Adjustable end stops and switch brackets on a small swivel unit are clamped anywhere round a 44.9 mm collar by nuts that slide in its T-groove. The groove's mouth is 3.6 high; behind lips that end at 42 mm diameter it is 5.4 high, down to a floor of 36 mm diameter, and the lips are cut away over 29 degrees so that a nut can go in radially. A stop uses two M2.5 screws, 16 degrees apart, whose tips reach 17 mm from the axis into a slot in the floor, and a bracket uses one of the same threads. The pointer hits a stop with an estimated 27 N at 21.5 mm radius, and 1,600 nuts are wanted each year.

A curved nut bears along the whole lip, where a straight one would touch only in places. I mill it from C45 and blacken it; the steel gives the small M2.5 threads a firm hold.

It spans 28 degrees, one less than the opening. The body is 5.2 high and the nose 3.4, so both slide with 0.2 mm of play. The nose ends 0.15 mm short of the collar's surface, so the screws pull the nut against the lips and the stop against the collar, and not against each other.

The two threads lie 8 degrees either side of the middle and go right through, because the screws' tips must come out into the floor's slot.

The blow is 27 × 21.5 = 580 N mm, or 26 N at the collar's surface. With a friction coefficient of 0.15 on two faces, that needs 87 N of clamping, 43 N a screw.

CAD program (CadQuery, mm):

```python
"""T-nut."""

import math
import cadquery as cq

COLLAR_D = 44.9
MOUTH = 3.6
GROOVE_W = 5.4
GROOVE_D = 36
LIP_D = 42
NUT_SCREW = 8
NUT_ARC, NUT_GAP = 28, 0.15


def polar(radius, angle):
    return radius * math.cos(math.radians(angle)), radius * math.sin(math.radians(angle))


def half_section(*points):
    """The half section of a round piece, as (radius, z) corners."""
    return cq.Workplane("XZ").polyline(points).close()


def radial(radius, angle, z=0):
    """A place at that radius whose z axis points outward."""
    return cq.Plane(origin=(*polar(radius, angle), z), normal=(*polar(1, angle), 0))


NUT_IN, NUT_OUT, NUT_H, NUT_NOSE = GROOVE_D / 2 + NUT_GAP, COLLAR_D / 2 - NUT_GAP, GROOVE_W - 0.2, MOUTH - 0.2

nut = half_section(
    (NUT_IN, -NUT_H / 2), (LIP_D / 2, -NUT_H / 2), (LIP_D / 2, -NUT_NOSE / 2), (NUT_OUT, -NUT_NOSE / 2),
    (NUT_OUT, NUT_NOSE / 2), (LIP_D / 2, NUT_NOSE / 2), (LIP_D / 2, NUT_H / 2), (NUT_IN, NUT_H / 2),
).revolve(NUT_ARC, (0, 0, 0), (0, 1, 0))

for side in (1, -1):
    place = radial(COLLAR_D / 2, NUT_ARC / 2 + side * NUT_SCREW)
    nut = nut.cut(cq.Workplane(place).circle(2.5 / 2).extrude(-COLLAR_D / 4))

result = nut
```
